Ship models are bolted to a test rig while afloat, and nobody can reach under the deck to hold a nut. Design a part that stays in the model and takes the screws.

It lies under a plywood board, 22 mm thick. Measured from the ship's centre line, two M6 x 40 screws come down at ±96 mm, through a 10 mm plate and the board. Two M5 x 20 screws at ±70 mm, sunk 8 mm into the board, are there to keep your part in place when the plate is off. There is free space of 240 x 40 mm under the board and 30 mm below it. In a hard stop, heel pulls each M6 screw with about 100 N on top of its tightening. Bilge water is normal. Each rig has two, so four a year.

One bar for both screws can't turn when they are tightened, which loose nuts would do, and it spreads their pull over the plywood.

It is 220 x 20 mm, laser-cut from 6 mm stainless 304, since it may lie in bilge water for years, and then tapped. The M6 threads are at ±96 mm. The screws reach 40 - 10 - 22 = 8 mm below the board, so they use all 6 mm of thread and show 2 mm. That is one diameter of steel thread, ample for tightening plus 100 N.

The M5 threads at ±70 mm take the holding screws, which reach 20 - 14 = 6 mm and end flush. The corners are rounded 4 mm, for the hands that fit it inside the hull.

The model, in FreeCAD:

```python
"""Nut bar. It stays under the model's board, so that the hull screws are worked from above alone."""

import FreeCAD as App
import Part
from FreeCAD import Vector

BASE_W = 220
BASE_SCREW_X = 96
NUT_BAR_W = 20
NUT_BAR_T = 6
NUT_BAR_SCREW_X = 70

bar = Part.makeBox(BASE_W, NUT_BAR_W, NUT_BAR_T, Vector(-BASE_W / 2, -NUT_BAR_W / 2, 0))
corners = [
    e for e in bar.Edges
    if abs(e.Vertexes[0].Z - e.Vertexes[-1].Z) > NUT_BAR_T / 2
]
bar = bar.makeFillet(4, corners)

holes = []
for x in (-BASE_SCREW_X, BASE_SCREW_X):
    holes.append(Part.makeCylinder(3, NUT_BAR_T + 2, Vector(x, 0, -1)))
for x in (-NUT_BAR_SCREW_X, NUT_BAR_SCREW_X):
    holes.append(Part.makeCylinder(2.5, NUT_BAR_T + 2, Vector(x, 0, -1)))

result = bar.cut(holes)
Part.show(result)
```
